An unsprung towed platform for farm fields carries each rear wheel on a leg under its side rail. Measure from the rail's underside, which is 80 mm wide. The wheel's axle, a steel bar 49.8 mm in diameter, lies 310 mm below it and crosses the leg at right angles to the travel. It is long enough to pass through up to 90 mm. The wheel's middle is 190 mm outboard of the rail's centre line. Two sloping braces, 80 mm wide, meet the leg's front and rear faces 260 mm down and take the fore-and-aft loads. A bump puts 12.4 kN upwards on the wheel. Two legs a year are wanted, for mud and stubble.

The wheel stands outboard, so bending governs: 12.4 kN x 190 mm = 2.4 kN m. I choose square tube of 80 x 80 x 4 in S235, which is as wide as the rail and the braces, so that walls meet walls. Its section modulus is about 27.8 cm³. That gives 85 MPa of bending and 11 MPa of compression.

The axle goes right through. A 50 mm hole in both side walls lets it be welded on two faces 80 mm apart, and this pair of welds takes the moment. One wall alone would have to bend.

The tube is 370 mm long. It runs 60 mm past the axle's centre, which leaves 35 mm of wall below the hole for the weld. Both ends are sawn square, and the hole is bored on the mill so that the axle sits true.

The part in CadQuery (millimetres):

```python
"""Axle leg. z = 0 is its lower end and z points up: the axle's centre lies at z = 60, along x, and the rail's underside at z = 370."""

import cadquery as cq

RAIL = (80, 100, 3, 6)
AXLE_LEG = (80, 80, 4, 8)
FRAME_TOP = 865
FRAME_BOTTOM = FRAME_TOP - RAIL[1]
REAR_R = 455


def tube(section, length):
    """Box section along z."""
    w, h, wall, r = section
    outside = cq.Workplane("XY").rect(w, h).extrude(length).edges("|Z").fillet(r)
    inside = cq.Workplane("XY").rect(w - 2 * wall, h - 2 * wall).extrude(length)
    if r > wall:
        inside = inside.edges("|Z").fillet(r - wall)
    return outside.cut(inside)


def make_axle_leg():
    axle = cq.Workplane("YZ", origin=(-50, 0, 60)).circle(50 / 2).extrude(100)
    return tube(AXLE_LEG, FRAME_BOTTOM - REAR_R + 60).cut(axle)


result = make_axle_leg()
```
